A quadcopter holds its height by a pressure sensor on its flight board. Gusts from the rotors upset the reading, so the sensor is walled in by this part and roofed by a separate soft pad, 9.6 × 9.2 mm.

Requirements, measured from the sensor's centre on the board:
- Leave at least 3 × 2.6 mm clear round the sensor.
- Hold the pad at least 1.5 mm above the board, so that it never presses on the sensor.
- Let slow changes of pressure through, and damp fast ones.
- Motor sockets stand 6 mm to either side, and the board's edge is 5 mm behind.
- It must stay on the board through vibration and crashes, and add next to no mass.
- 200,000 a year.

Open-cell foam does what a solid wall cannot: air seeps through its pores, so slow pressure changes arrive while gusts are damped. It also weighs almost nothing and cannot hurt the sensor in a crash.

The frame is cut from 2 mm sheet on a steel-rule die, outline and window in one stroke. It measures 9.6 × 9.2 mm, the same as the pad, which therefore rests on it all round. That leaves 1.2 mm to the sockets and 0.4 mm to the board's edge.

The window is 3.4 × 3 mm, which leaves a wall 3.1 mm wide on every side. That is enough for the gusts to be damped and for adhesive to hold above and below. Corners are rounded, 1 mm outside and 0.5 mm in the window.

CAD program (CadQuery, mm):

```python
"""Barometer frame. The lower layer of foam, with a window for the sensor."""

import cadquery as cq

PAD_SIZE = (9.6, 9.2, 2)
PAD_WINDOW = (3.4, 3, 0.5)
FOAM_CORNER = 1


def make_barometer_pad():
    return (
        cq.Workplane("XY")
        .box(*PAD_SIZE, centered=(True, True, False))
        .edges("|Z")
        .fillet(FOAM_CORNER)
    )


length, width, corner = PAD_WINDOW
window = (
    cq.Workplane("XY")
    .box(length, width, PAD_SIZE[2], centered=(True, True, False))
    .edges("|Z")
    .fillet(corner)
)
frame = make_barometer_pad().cut(window)

result = frame
```
